A sheet-metal housing encloses the filling end of a parts hopper, and this piece carries it on the hopper's steel cradle. The housing with its funnel and panes weighs about 60 N, and its side walls stand 285 mm apart inside. The cradle's flat top is 102 mm wide. Four M6 screws come up through it, 36 mm apart lengthwise and 48 mm across. From the middle of that pattern, the housing's end wall is 42.5 mm away on one side, and a vibrating drive begins 50 mm away on the other. Once the housing is in place, nobody can reach inside it with a spanner. The need is 40 a year, for dry indoor use.

The shelf has to bridge from a narrow cradle to walls far outside it. A flat strip with both ends turned up does that, and the 24 mm flanges give each wall a face to weld to.

It is 72 mm long, centred on the screws. That leaves 14 mm to the vibrating drive and 6.5 mm to the end wall. Each side overhangs the cradle's flat by about 92 mm and carries 30 N. At a thickness of 2.66 mm the stress is 30·92/85 = 32 MPa.

DC01 sheet is laser-cut, folded on the brake, welded into the housing and powder-coated with it. Four 9 mm holes take M6 rivet nuts, so the screws are driven from below and no one has to hold a nut inside.

The model, in OpenSCAD:

```openscad
// Housing shelf. X runs lengthwise, toward the housing's end wall, and Z up; the middle of the screw pattern is at X 840, Y 0, and the cradle's top at Z 1112.

$fn = 96;

LIGHT = 1.52;
STOUT = 2.66;
NUT_HOLE = 9;  // for an M6 rivet nut

STAND_TOP = 1112;
HOUSING_HALF = 144;
HOUSING_SCREWS = [for (x = [822, 858], y = [-24, 24]) [x, y]];

START = 804;
END = 876;
FLANGE_TOP = STAND_TOP + 24;
HALF = HOUSING_HALF - LIGHT;  // to the flanges' outer faces
BEND = STOUT;                 // inside radius

eps = 0.3;

// A section across X, with its two lower corners rounded.
module trough(half, bottom, top, r) {
    hull() {
        for (side = [-1, 1])
            translate([side * (half - r), bottom + r])
                circle(r);
        translate([-half, top - 1])
            square([2 * half, 1]);
    }
}

// Sheet that runs along X, with a flange folded up at each side.
module folded() {
    translate([START, 0, 0])
        rotate([90, 0, 90])
            linear_extrude(END - START)
                difference() {
                    trough(HALF, STAND_TOP, FLANGE_TOP, BEND + STOUT);
                    trough(HALF - STOUT, STAND_TOP + STOUT, FLANGE_TOP + eps, BEND);
                }
}

difference() {
    folded();
    for (p = HOUSING_SCREWS)
        translate([p[0], p[1], STAND_TOP - eps])
            cylinder(d = NUT_HOLE, h = STOUT + 2 * eps);
}
```
